Design the fork's shaft for a child's tricycle. Heights run up the steering axis from the front axle.

- The fork legs, 22.2 mm tubes, are welded on from both sides at 150 mm; the tyre's top is at 125 mm.
- A stop plate is welded on, with its top at 171 mm.
- Two plain bushes, 25 mm bore, sit at 171 to 192.5 mm and 259 to 280.5 mm.
- A bought circlip, DIN 471 for 25 mm, must keep the fork in above the upper bush.
- Above that, a quick-release collar, 25 mm bore and 14 mm high, must make your part grip a 22 mm handlebar stem inside it. The stem always reaches down to 241 mm or lower.

The child steers with up to 100 N at a grip. Rain gets in from above. 400 a year.

Bushes outside and stem inside leave a thin tube: 24.95 mm outside, for 0.05 mm of play in the bushes, and a 22.2 mm bore, so the stem slides with 0.2 mm. It is mild steel, ground outside for the bushes and reamed inside.

The foot lies at 138 mm, just below the legs, to give their welds a full seat and stay clear of the tyre. The top is at 296.1 mm, level with the collar, which makes 158.1 mm in all.

The circlip's groove is 23.9 mm in diameter and 1.3 mm wide, and starts 0.3 mm above the upper bush, so the fork turns freely but can't drop out. Only 0.85 mm of wall is left there, but the stem always passes through it and shares the bending.

A slit in the front, 3 mm wide and 28 mm long, lets the collar close the top. It is twice the collar's height, so the wall bends easily.

The model, in CadQuery:

```python
"""Steerer. Its foot lies at z = 0, 138 mm above the front axle; the front is at -x."""

import cadquery as cq

HEAD = (32, 2)
SLIT_W, SLIT_L = 3, 28
STEERER = (25, 1.4)
STEERER_FOOT = 138
BUSH_FLANGE_T = 1.5
STEERER_FIT = 0.05
PLATE_TOP = 171
HEAD_L = 106.5
HEAD_FOOT = PLATE_TOP + BUSH_FLANGE_T
CLIP_GROOVE_D = 23.9
CLIP_GROOVE_W = 1.3
CLIP_AT = HEAD_FOOT + HEAD_L + BUSH_FLANGE_T + 0.3
COLLAR_AT = CLIP_AT + CLIP_GROOVE_W
STEM_COLLAR = (STEERER[0], 14, 28)
STEERER_TOP = COLLAR_AT + STEM_COLLAR[1]


def ring(d, bore, length, foot=0):
    return (
        cq.Workplane("XY", origin=(0, 0, foot))
        .circle(d / 2)
        .circle(bore / 2)
        .extrude(length)
    )


length = STEERER_TOP - STEERER_FOOT
slit = (
    cq.Workplane("YZ", origin=(0, 0, length))
    .slot2D(2 * SLIT_L, SLIT_W, angle=90)
    .extrude(-20)
)

result = (
    ring(STEERER[0] - STEERER_FIT, STEERER[0] - 2 * STEERER[1], length)
    .cut(ring(HEAD[0], CLIP_GROOVE_D, CLIP_GROOVE_W, CLIP_AT - STEERER_FOOT))
    .cut(slit)
)
```
